- Carries two sunlight sensors level, side by side, on top of a post on a buoy's mast.
- Post: 6061 aluminium tube, 33 mm across, under the middle of the part.
- Sensors: 0.26 kg each, with a body 50 mm across that hangs below its seat. An M24 neck rises 14 mm from the seat and takes a ring nut 38 mm across and 7 mm high. The window starts 14 mm above the seat, and nothing may stand higher than that.
- Each body stays at least 25 mm clear of the post, for its cable and for fingers.
- Full sun, salt spray and constant rocking.
- 25 a year.

The neck sets the thickness. Plate and nut must fit within its 14 mm and stay below the window, so 4 mm of plate and 7 mm of nut make 11 mm, with 3 mm to spare.

I cut the plate from 6061 aluminium, which can be welded to the post, and paint it white to stay cooler in the sun. It is one flat laser-cut shape with no bends.

The two 24.5 mm holes stand 72 mm either side of the middle. That leaves 72 − 25 − 16.5 = 30.5 mm between each body and the post. The outline is a slot shape, 210 × 64 mm. It covers each 50 mm body with about 7 mm all round, and its round ends leave no corners to catch a line or a hand.

The model, in CadQuery:

```python
"""Radiation plate."""

import cadquery as cq

MAST_SHEET = 4
RADIOMETER_Y = 72
RADIATION_PLATE = (210, 64)
RING_NUT_THREAD = 24


plate = (
    cq.Workplane("XY")
    .slot2D(*RADIATION_PLATE, angle=90)
    .extrude(MAST_SHEET)
    .cut(
        cq.Workplane("XY")
        .pushPoints([(0, RADIOMETER_Y), (0, -RADIOMETER_Y)])
        .circle((RING_NUT_THREAD + 0.5) / 2)
        .extrude(MAST_SHEET)
    )
)

result = plate
```
